The shoulder straps of an exoskeleton must follow the wearer's height. They hang on a block that slides inside the machine's hollow spine and is clamped there by hand.

Datum: clamp stud's axis z = 0, spine's centre line y = 0; z up.

- Spine: box tube, 66 × 21 mm inside, 2 mm wall
- Clamp: M6 cam lever on the tube's side at y −35, stud 20 mm long, 4 kN
- Strap yoke: two M5 screws from the front at y ±22, z 70, through slots in the tube
- Travel: 90 mm
- At the top of the travel, the tube's end cap has legs outside y ±28.5 that reach down to z 61; between them there is room up to z 84
- Must not slip under 280 N, the machine's whole weight
- 100 a year

The lever pulls the block sideways against the tube's wall, so friction there holds it: 4,000 × 0.15 = 600 N on that face alone, against 280 N.

To let it, the block is 65.6 mm wide in the 66 mm tube. All of the 0.4 mm of play is on the far side, and the clamped side lies flat. Front to back it has 0.2 mm on each face, enough to slide without rattling. Its length of 85 mm keeps it from tilting.

The stud leaves 18 mm for the block after the tube's wall, so the thread is 22 mm deep and never bottoms. The yoke's screws go into threads right through the 20.6 mm thickness.

The upper corners are cut away outside y ±28 from z 54. Without that, the block would meet the end cap's legs before the top of its travel. A 50 × 45 mm window between the stud and the yoke's screws saves mass. It is milled from 6061 plate and hard anodised for sliding.

The model, in CadQuery:

```python
"""Shoulder slide."""

import cadquery as cq

BACK_SHIFT = (-75, 15)
PITCH = {3: 0.5, 4: 0.7, 5: 0.8, 6: 1.0, 8: 1.25}
MAST_X, MAST_W, MAST_WALL, MAST_TOP = (-187, -162), 70, 2, 528
MAST_MID = sum(MAST_X) / 2
POST_Y = 22
POST_Z = 499
BACK_LOCK_Z = 429


def tapped(m, depth, plane, origin):
    """A blind thread, and the tap drill's hole two pitches beyond it."""
    mouth = cq.Workplane(plane, origin=origin)
    drill = round(m - PITCH[m] + 0.01, 1)
    thread = mouth.circle(m / 2).extrude(depth)
    return thread.union(mouth.workplane(offset=depth).circle(drill / 2).extrude(2 * PITCH[m], combine=False))


CAP_SCREW_Z = MAST_TOP - 5
CAP_LEG_Y, CAP_LEG_Z = 28.5, CAP_SCREW_Z - 18


def make_shoulder_slide():
    """It runs inside the spine, here called the mast. X is forward and Z up from the hip axis, so the clamp stud's axis lies at z = 429."""
    x0, x1, half = MAST_X[0] + MAST_WALL + 0.2, MAST_X[1] - MAST_WALL - 0.2, MAST_W / 2 - MAST_WALL

    def patch(y0, y1, z0, z1, r):
        """A rounded rectangle between its edges, as thick as the slide."""
        return (
            cq.Workplane("YZ", origin=(x0, (y0 + y1) / 2, (z0 + z1) / 2))
            .rect(abs(y1 - y0), abs(z1 - z0))
            .extrude(x1 - x0)
            .edges("|X")
            .fillet(r)
        )

    slide = patch(-half, half - 0.4, BACK_LOCK_Z - 10, POST_Z + 5.3, 2)
    slide = slide.cut(patch(-half + 8, half - 8, BACK_LOCK_Z + 8, POST_Z - 17, 6.5))
    for side in (-1, 1):
        slide = slide.cut(
            patch(side * (CAP_LEG_Y - 0.5), side * MAST_W, CAP_LEG_Z - BACK_SHIFT[1] - 7, MAST_TOP + 20, 6.5)
        )
    posts = (
        cq.Workplane("YZ", origin=(x0, 0, 0))
        .pushPoints([(side * POST_Y, POST_Z) for side in (-1, 1)])
        .circle(5 / 2)
        .extrude(x1 - x0)
    )
    return slide.cut(posts).cut(tapped(6, 22, "ZX", (MAST_MID, -half, BACK_LOCK_Z)))


result = make_shoulder_slide()
```
